The tail of a small robot needs a wall that also houses its lamp. Take the centre of the outer face as datum, flush with the trunk's end.

The opening is 90 wide and 33.5 high. At each side a tongue, 3 long and 1.75 thick, runs the full height, centred 2.6 behind the face. Foam, 1.35 thick when squeezed, seals all round. Two motors lie across the trunk behind the wall; their nearest surface is 5.75 behind the face.

It holds an opal lens, 64 x 14 x 2 with 2 mm corners, centred 5 to the left as seen from outside; a 3 mm light pipe 35 to the right; and behind them a lamp board, 78 x 22 x 1, whose diodes need about 1 mm in front. Knocks of 100 N, splashes. 20 a year.

Everything has to fit in 5.75 mm of depth. At 20 a year a mould won't pay, so I print the wall in PA12 nylon powder, 5 thick and 87.3 x 30.8 within the foam. A knock can bend it only 0.75 mm before the motors back it up.

From the front, the depth goes to the lens, 2 mm; the ledge that it is bonded to, 0.8; the diodes, 1.2; and the board, 1, which lies flush with the back. Lens and board have 0.2 mm of play a side.

Grooves 2.15 wide and 1.85 deep take the tongues. They run the full height and hold the wall inward and outward without a screw. Between them and the board's seat 2.6 mm of wall remain.

The part in FreeCAD (millimetres):

```python
"""Lamp wall. A knock bends it by 0.75; then the rear motors stand behind it."""

import FreeCAD as App
import Part
from FreeCAD import Vector

THICKNESS = 39.5
TRUNK_W = 152
PLATE_T = 3
ROOM_H = THICKNESS - 2 * PLATE_T
PRINT_GAP = 0.2  # play a side on printed pieces
CORNER_LEG = 34
TONGUE_L = 3
END_TONGUE_T = 1.75
END_TONGUE_DEPTH = 1.5 * END_TONGUE_T  # its middle, below the end face
GASKET_GAP = 1.35
WALL_H = ROOM_H - 2 * GASKET_GAP
END_L = TRUNK_W - 2 * (CORNER_LEG - TONGUE_L + GASKET_GAP)
END_T = 5
GROOVE_DEPTH = TONGUE_L - GASKET_GAP + PRINT_GAP
LENS_L, LENS_H, LENS_R, LENS_X, PILOT_LAMP_X, PILOT_LAMP_D = 64, 14, 2, -5, 35, 3
GLAZING_T = 2
LEDGE_W = 1.5
LEDGE_T = 0.8
LAMP_BOARD_L = 78
LAMP_BOARD_W = 22
LAMP_BOARD_T = 1


def box(length, width, height, x=0, z=0):
    """A box centred on (x, 0), from z up."""
    return Part.makeBox(length, width, height, Vector(x - length / 2, -width / 2, z))


def bore(d, depth, x):
    """A round hole, down from (x, 0, 0)."""
    return Part.makeCylinder(d / 2, depth, Vector(x, 0, -depth))


def groove(x, z, width, depth):
    """Grooves at x and -x that run the wall's height. The inner lip has the lead-in for the mount's tongue; the outer one carries the gasket."""
    flare, low, high = 0.5, z - width / 2, z + width / 2
    points = [(x, high), (x - depth, high), (x - depth, low), (x - flare, low), (x, low - flare), (x, high)]
    section = Part.Face(Part.makePolygon([Vector(px, -WALL_H / 2, pz) for px, pz in points]))
    right = section.extrude(Vector(0, WALL_H, 0))
    return [right, right.mirror(Vector(0, 0, 0), Vector(1, 0, 0))]


def end_wall_blank():
    wall = box(END_L, WALL_H, END_T, z=-END_T)
    for cutter in groove(END_L / 2, -END_TONGUE_DEPTH, END_TONGUE_T + 2 * PRINT_GAP, GROOVE_DEPTH):
        wall = wall.cut(cutter)
    return wall


wall = end_wall_blank()

lens = box(LENS_L + 2 * PRINT_GAP, LENS_H + 2 * PRINT_GAP, GLAZING_T, LENS_X, -GLAZING_T)
corners = [e for e in lens.Edges if e.BoundBox.ZLength > GLAZING_T / 2]
wall = wall.cut(lens.makeFillet(LENS_R + PRINT_GAP, corners))
wall = wall.cut(box(LENS_L - 2 * LEDGE_W, LENS_H - 2 * LEDGE_W, END_T, LENS_X, -END_T))

wall = wall.cut(bore(PILOT_LAMP_D + 0.1, END_T, PILOT_LAMP_X))

# room for the diodes, and the board's seat
wall = wall.cut(box(LAMP_BOARD_L - 2, LAMP_BOARD_W - 2, END_T - GLAZING_T - LEDGE_T, z=-END_T))
wall = wall.cut(box(LAMP_BOARD_L + 2 * PRINT_GAP, LAMP_BOARD_W + 2 * PRINT_GAP, LAMP_BOARD_T, z=-END_T))

result = wall.removeSplitter()
Part.show(result)
```
